- Closes the top of a shaft seal's housing, keeps dirt off the bearing below, and carries the whole 40 kg cartridge on the hoist.
- Datum: the housing's top face. The housing is 195 across with a bore of 145 H6 and eight tapped M10 holes on a 168 circle.
- The upper bearing's outer ring ends 3.8 below the datum and must stay free to slide.
- A sleeve of 94.9 turns through the middle at up to 800 rpm. A shaft seal 95 x 120 x 12 runs on it.
- A collar 112 across turns with its underside 19 above the datum.
- Two M8 lifting eyes, shank 13 long.
- A shaft guard bolts on top with eight M8 screws on a 136 circle.
- Indoors, wiped with solvent. 120 a year.

The seal and the eyes set the thickness. A seat 13 deep takes the 12 wide seal and leaves a shoulder of 3, which makes 16. The eyes' 13 shanks fit within that, and it ends 3 below the turning collar.

I turn the plate from 304, with seal seat and spigot in one chucking so the lip runs true, and drill the holes in a jig. The spigot is 144.9 across and only 3 deep, so it centres the cover and stops 0.8 short of the bearing ring. The bore of 97 clears the sleeve by about 1 all round.

The eyes sit opposite each other on the screw circle, midway between screws, and take about 200 N each. The guard's holes on 136 pass 4 outside the seal seat. They are drilled 12 deep and stay blind, so no dirt gets through.

The model, in OpenSCAD:

```openscad
// Cover.

$fn = 96;

EDGE = 0.5;  // chamfer on plain edges
SLIP = 0.1;  // play of the spigot in the housing's bore
TAP_DRILL = 6.8;  // for M8
BEARING_OD = 145;
LIP_OD = 120;
EYE_THREAD = 8;
BODY_D = 195;
BORE_D = BEARING_OD;
WEB_D = 134;
SCREW_CIRCLE = 168;
SCREWS = 8;
RING_D = BORE_D - SLIP;
COVER_T = 16;
SEAM_EDGE = 0.3;
COVER_SEAT_H = 13;
COVER_BORE = 97;
COVER_SPIGOT_H = 3;
SCREW_HOLE = 11;
SPARE_CIRCLE = 136;
SPARE_THREAD = 8;
SPARES = 8;
SPARE_TAP_H = 8;
SPARE_DRILL_H = 12;
SPARE_ANGLE = 22.5;
EYE_ANGLE = 67.5;
EYES = 2;
eps = 0.01;

module polar(diameter, count, start = 0) {
    for (i = [0 : count - 1])
        rotate([0, 0, start + i * 360 / count])
            translate([diameter / 2, 0, 0])
                children();
}

// A hole of this depth, down from the cover's top face
module top_hole(d, depth) {
    translate([0, 0, COVER_T - depth])
        cylinder(d = d, h = depth + eps);
}

module body() {
    rotate_extrude($fn = 240)
        polygon([
            // bore and top face
            [COVER_BORE / 2, COVER_SEAT_H],
            [COVER_BORE / 2, COVER_T],
            [BODY_D / 2 - EDGE, COVER_T],
            [BODY_D / 2, COVER_T - EDGE],
            // seam with the housing
            [BODY_D / 2, SEAM_EDGE],
            [BODY_D / 2 - SEAM_EDGE, 0],
            // spigot
            [RING_D / 2, 0],
            [RING_D / 2, -COVER_SPIGOT_H + EDGE],
            [RING_D / 2 - EDGE, -COVER_SPIGOT_H],
            [WEB_D / 2, -COVER_SPIGOT_H],
            [WEB_D / 2, 0],
            // seat
            [LIP_OD / 2 + EDGE, 0],
            [LIP_OD / 2, EDGE],
            [LIP_OD / 2, COVER_SEAT_H]
        ]);
}

module cover() {
    difference() {
        body();
        polar(SCREW_CIRCLE, SCREWS)
            top_hole(SCREW_HOLE, COVER_T + eps);
        polar(SCREW_CIRCLE, EYES, EYE_ANGLE)
            top_hole(EYE_THREAD, COVER_T + eps);
        polar(SPARE_CIRCLE, SPARES, SPARE_ANGLE) {
            top_hole(SPARE_THREAD, SPARE_TAP_H);
            top_hole(TAP_DRILL, SPARE_DRILL_H);
        }
    }
}

cover();
```
